Water and dust must not enter the joint between a servo motor's housing and the electronics tray above it, to IP54. Both faces are flat and are held exactly 1.4 mm apart by stops; the housing's face is 63 mm wide over edges rounded to 0.8 mm, which leaves 61.4 mm flat, and ends 218 mm behind the motor's front, the tray starts at 69 mm, and all screws, stops and openings lie in a field of 55.6 x 140.1 mm centred at 143.75 mm. The housing reaches 95 °C and should heat the tray as little as possible, only four M4 screws close the joint, and the yearly need is 5,000.

Four screws far apart can't press a solid rubber evenly along 400 mm of joint. Closed-cell silicone sponge needs little force, stands 95 °C and passes little heat.

The seal is a plain frame, 62 x 146.5 mm outside with a band 3 mm wide. It surrounds the field with 0.2 mm to spare, so the stops inside also locate it, and it stays on both faces at the ends. At the sides its outer 0.3 mm lies over the rounded edges of the housing, and 2.7 mm of the band bears on the flat. At 2 mm thick it is squeezed by 30 % in the 1.4 mm gap, enough to follow machined faces without taking a set too soon.

It is cut from sheet on a steel-rule die, which costs little to make. Corners are rounded to 1.5 mm outside and 0.8 mm inside.

The part in CadQuery (millimetres):

```python
"""Tray seal, drawn about its own middle, which lies 143.75 mm behind the motor's front; y points to the rear, and z = 0 is the housing's face."""

import cadquery as cq

SEAL_FROM, SEAL_TO, SEAL_X, SEAL_W, SEAL_T = 70.5, 217, 31, 3, 2


def panel(width, length, radius, thickness):
    """A plate with round corners about the origin."""
    return (
        cq.Workplane("XY")
        .rect(width, length)
        .extrude(thickness)
        .edges("|Z")
        .fillet(radius)
    )


TRAY_SEAL = (2 * SEAL_X, SEAL_TO - SEAL_FROM, SEAL_W)
thickness = SEAL_T

width, length, band = TRAY_SEAL
frame = panel(width, length, 1.5, thickness).cut(
    panel(width - 2 * band, length - 2 * band, 0.8, thickness)
)

result = frame
```
